A short vacuum connection joins a brass bulkhead union on a cabinet's rear panel to a stainless tee that leads to a pressure gauge. Both are compression fittings for 1/4 inch (6.35 mm) tube. Their mouths face each other 20 mm apart, and each takes the tube 13 mm deep. The union's ferrules are brass. The tee's axis lies 47 mm from the union's mouth, and the fittings on it hang there with about 3.5 N. The line sees rough vacuum at room temperature and no process flow. Yearly need: 40.

Brass ferrules have to bite into the tube to seal. Stainless tube would resist them, so this piece is copper, which is soft enough; at a dead-end gauge port it meets no gas flow.

The length follows from the fittings: 20 + 2 × 13 = 46 mm. The outside is 6.35 mm, and the bore of 4.55 leaves a wall of 0.9 mm to stand up to the ferrules' grip.

The hanging fittings bend the tube at the union with 3.5 × 47 = 165 N mm. With a section modulus of 18.5 mm³ that makes 9 MPa, low even for soft copper. It is sawn from annealed tube, since hard-drawn copper too would resist the ferrules, and tumbled, because burrs would score the seats.

The part in build123d (millimetres):

```python
"""Union stub."""

from functools import cache
from build123d import *

TUBE_D = 6.35
TUBE_BORE = 4.55
LINK_TUBE_L = 46
UP = (Align.CENTER, Align.CENTER, Align.MIN)


def rod(d, start, end, place=Location(), mode=Mode.ADD):
    """A round along the z of place."""
    with Locations(place * Pos(0, 0, start)):
        Cylinder(d / 2, end - start, align=UP, mode=mode)


def bore(d, start, end, place=Location()):
    rod(d, start, end, place, Mode.SUBTRACT)


@cache
def make_ring(outside, inside, length):
    """Plain spacers, bushes, washers and tubes."""
    with BuildPart() as ring:
        rod(outside, 0, length)
        bore(inside, 0, length)
    return ring.part


@cache
def make_link_tube():
    return make_ring(TUBE_D, TUBE_BORE, LINK_TUBE_L)


result = make_link_tube()
```
